Please design the far-end support of a recliner actuator. Datum: the screw's axis at the rail's end face; x points back along the rail, y across, z up.

The rail is 35 mm wide, z 2.5 to 20, with ports for 3.5 × 16 screws (heads 6.6 × 2.9) at (y, z) = (±13.5, 5.5) and (−13.5, 16). A trough-shaped strip lies below, z −3 to −13.3. Two upright M6 chair bolts come from below at x = 1.8, y = ±31; their seats are at z = −27.5, and they carry 56 N together.

A supply lead snaps in from outside at y 7.4, z 13.4: neck 6.8 mm, for a 2.5 mm wall.

The carriage's webs run in the side slots between rail and strip, z −1.5 to 2, and normally stop at x = 34. If a switch fails, catch them within 16 mm more, against 970 N. Yearly need: 100,000.

Catching the carriage is the hard job here; otherwise the bolts carry little. PA6-GF30, injection moulded, combines both with the rail's seat in one piece.

Rail and strip enter a pocket 9 mm deep with 0.3 mm of clearance at its mouth. From it a tongue runs on in each side slot to x = 20.5, so the webs meet it about 14 mm past their normal stop. Small pockets core the tongues from outside; about 17 mm² remains at the weakest section, and 485 N each gives about 30 MPa of plain compression.

The outer face is sunk 3 mm. That hides the 2.9 mm screw heads and leaves the 2.5 mm wall that the lead snaps into.

The head flares into two legs, 14 mm wide, either side of an arch. Each has a straight 8.1 mm hole for a heat-set M6 insert. The hole narrows above 12.5 mm, so a wall remains under the leg's outer step.

The model, in CadQuery:

```python
"""End bracket. From its open face toward -X: x = 0 here is x = 9 from the rail's end face. RAIL_X0 and BRACKET_X count from the actuator's gearbox."""

from math import pi, radians, sin, tan
import cadquery as cq

DRAFT, FINE_DRAFT = 1, 0.6
WALL = 2.5
RAIL_X0 = -451.5
RAIL_HALF, RAIL_TOP, RAIL_BOTTOM, RAIL_R = 17.5, 20, 2.5, 4
PORT_Y, PORT_LOW, PORT_HIGH = 13.5, 5.5, 16
PORTS = [(-PORT_Y, PORT_LOW), (PORT_Y, PORT_LOW), (-PORT_Y, PORT_HIGH)]
STRIP_TOP, STRIP_KNEE, STRIP_BOTTOM, STRIP_FLAT, STRIP_R = -3, -7.5, -13.3, 11.5, 4
SEAT_GAP, TONGUE_Y = 0.3, 16  # pocket for rail and strip
INSERT_D = 8.1
INSERT_L = 10
RAIL_SCREW_HOLE = 3.9
BRACKET_X, BRACKET_L, BRACKET_HALF, BRACKET_TOP, BRACKET_R = -442.5, 14.5, 20.2, 22.4, 5
FLARE_Z, LEDGE_Z, LEDGE_Y, STEP_Z = 2, -9, 35, -13
LEG_IN, LEG_OUT, LEG_BOTTOM, ARCH_Z, ARCH_R = 24, 38, -27.5, -17, 8
LEG_Y = (LEG_IN + LEG_OUT) / 2
LEG_HOLE_L, LEG_CORE_D, LEG_CORE_L = 12.5, 4.4, 15.5  # an insert's hole ends a wall short of the leg's step, and a thinner core runs on
RECESS_DEEP = 3  # sinks the screw heads
STOP_L, STOP_IN, STOP_OUT, STOP_GAP = 11.5, 11, 16.6, 0.4  # a tongue runs on into each side slot, as the carriage's end stop
STOP_POCKETS, STOP_POCKET_DEEP = [(0.4, 2.2, -1, 1.1), (3.2, 7.2, -1.6, 1.1), (8.2, 10.4, -1, 1.1)], 2.5  # from and to along the tongue, and in height
BOARD_Z = 13.4
GROMMET_Y = 7.4
GROMMET_NECK = 6.8


def slope(length, angle=FINE_DRAFT):
    """What a face draws in over that length."""
    return length * tan(radians(angle))


def outline(corners, height=0, inset=0):
    """A counterclockwise polygon at that height, its sides drawn in by the inset; a third number rounds its corner."""
    points = [cq.Vector(*c[:2]) for c in corners]
    path = []
    for i, (corner, p) in enumerate(zip(corners, points)):
        back = (points[i - 1] - p).normalized()
        ahead = (points[(i + 1) % len(points)] - p).normalized()
        middle = (back + ahead).normalized()
        half = back.getAngle(ahead) / 2
        inward = inset if ahead.cross(back).z > 0 else -inset
        if len(corner) == 2:
            path.append([p + middle * (inward / sin(half))])
        else:
            radius = corner[2]
            center = p + middle * (radius / sin(half))
            scale = (radius - inward) / radius
            start = center + (p + back * (radius / tan(half)) - center) * scale
            end = center + (p + ahead * (radius / tan(half)) - center) * scale
            path.append([start, center - middle * (radius - inward), end])

    area = cq.Workplane("XY", origin=(0, 0, height)).moveTo(path[0][-1].x, path[0][-1].y)
    for spots in path[1:] + path[:1]:
        area = area.lineTo(spots[0].x, spots[0].y)
        if len(spots) == 3:
            area = area.threePointArc(spots[1].toTuple()[:2], spots[2].toTuple()[:2])
    return area.close().val()


def drafted(corners, depth, angle, plane):
    """The outline as a solid that stands on the plane and narrows by the draft angle."""
    ends = [outline(corners), outline(corners, depth, slope(depth, angle))]
    return cq.Workplane(obj=cq.Solid.makeLoft(ends, True).moved(plane.location))


def both_sides(*corners):
    """The corners of an outline that is symmetric about the upright axis, from those of its right half."""
    return [*corners, *[(-c[0], *c[1:]) for c in reversed(corners)]]


def toward_tip(x):
    """A plane across the track that faces the screw's free end."""
    return cq.Plane(origin=(x, 0, 0), xDir=(0, -1, 0), normal=(-1, 0, 0))


def toward_rail(x):
    """A plane across the track that faces the rail."""
    return cq.Plane(origin=(x, 0, 0), xDir=(0, 1, 0), normal=(1, 0, 0))


def track_seat():
    """The pocket that takes rail and strip; a tongue stays in each side slot and keeps them apart."""
    gap = SEAT_GAP
    knee = gap * tan(pi / 8)
    return both_sides(
        (STRIP_FLAT + knee, STRIP_BOTTOM - gap, STRIP_R + gap),
        (RAIL_HALF + gap, STRIP_KNEE - knee, STRIP_R + gap),
        (RAIL_HALF + gap, STRIP_TOP + gap, 0.6),
        (TONGUE_Y, STRIP_TOP + gap),
        (TONGUE_Y, RAIL_BOTTOM - gap),
        (RAIL_HALF + gap, RAIL_BOTTOM - gap, 0.6),
        (RAIL_HALF + gap, RAIL_TOP + gap, RAIL_R + gap),
    )


def bracket_outline():
    """A head that flares into two legs either side of an arch."""
    flare = FLARE_Z - LEDGE_Z
    return both_sides((LEG_IN, ARCH_Z, ARCH_R), (LEG_IN, LEG_BOTTOM, 0.8), (LEG_OUT, LEG_BOTTOM, 0.8), (LEG_OUT, STEP_Z, 0.8), (LEDGE_Y, STEP_Z, 0.5),
                      (LEDGE_Y, LEDGE_Z, 0.8), (BRACKET_HALF, LEDGE_Z, flare), (BRACKET_HALF, BRACKET_TOP, BRACKET_R))


def bracket_recess():
    # sinks the screw heads and cores the haunches, from the outer face
    side, top = BRACKET_HALF - WALL, BRACKET_TOP - WALL
    outer = toward_rail(-BRACKET_L)
    heads = both_sides((STRIP_FLAT - 1, STRIP_BOTTOM + 1, 2), (side, STRIP_KNEE + 1, 2), (side, top + 0.2, RAIL_R))
    haunch = [(15, -14.5, 0.8), (22, -15.5, 1), (25, -19, 0.8), (25, -11.5, 1), (21, -8.8, 0.8)]
    haunches = drafted(haunch, BRACKET_L - WALL, DRAFT, outer).mirror("XZ", union=True)
    return drafted(heads, RECESS_DEEP, DRAFT, outer).union(haunches)


def leg_holes():
    """The insert's catalogue hole, straight with a lead-in, and the core beyond it."""
    r, core = INSERT_D / 2, LEG_CORE_D / 2
    hole = (
        cq.Workplane("XZ")
        .polyline([
            (0, 0), (r + 0.3, 0), (r, 0.3), (r, INSERT_L), (r - slope(LEG_HOLE_L - INSERT_L, 3), LEG_HOLE_L),
            (core + slope(LEG_CORE_L - LEG_HOLE_L, DRAFT), LEG_HOLE_L), (core, LEG_CORE_L), (0, LEG_CORE_L),
        ])
        .close()
        .revolve(360, (0, 0, 0), (0, 1, 0))
        .translate((-BRACKET_L / 2, LEG_Y, LEG_BOTTOM))
    )
    return hole.mirror("XZ", union=True)


def end_stops():
    """Two tongues that meet the carriage's webs, should a limit switch fail; pockets core them from the outside."""
    low, high = STRIP_TOP + STOP_GAP, RAIL_BOTTOM - STOP_GAP
    tongue = [(STOP_IN, low, 0.5), (STOP_OUT, low, 0.5), (STOP_OUT, high, 0.5), (STOP_IN, high, 0.5)]
    stop = drafted(tongue, deep + STOP_L, FINE_DRAFT, toward_rail(-deep))
    for x0, x1, z0, z1 in STOP_POCKETS:
        pocket = cq.Workplane("XY").box(x1 - x0, STOP_POCKET_DEEP, z1 - z0).edges("|Y").fillet(0.3)
        stop = stop.cut(pocket.translate(((x0 + x1) / 2, STOP_OUT - STOP_POCKET_DEEP / 2, (z0 + z1) / 2)))
    return stop.mirror("XZ", union=True)


deep = BRACKET_X - RAIL_X0
bracket = drafted(bracket_outline(), BRACKET_L, DRAFT, toward_tip(0)).faces("<X").edges().chamfer(0.3)
bracket = bracket.cut(drafted(track_seat(), deep, FINE_DRAFT, toward_tip(0)))
seat_rim = bracket.faces(">X").val().innerWires()[0].Edges()
bracket = bracket.newObject(seat_rim).chamfer(0.3)
bracket = bracket.union(end_stops()).cut(bracket_recess())
ports = (
    cq.Workplane("YZ", origin=(-deep, 0, 0))
    .pushPoints(PORTS)
    .circle(RAIL_SCREW_HOLE / 2)
    .moveTo(GROMMET_Y, BOARD_Z)
    .circle(GROMMET_NECK / 2)
    .extrude(-BRACKET_L)
)

result = bracket.cut(ports).cut(leg_holes())
```
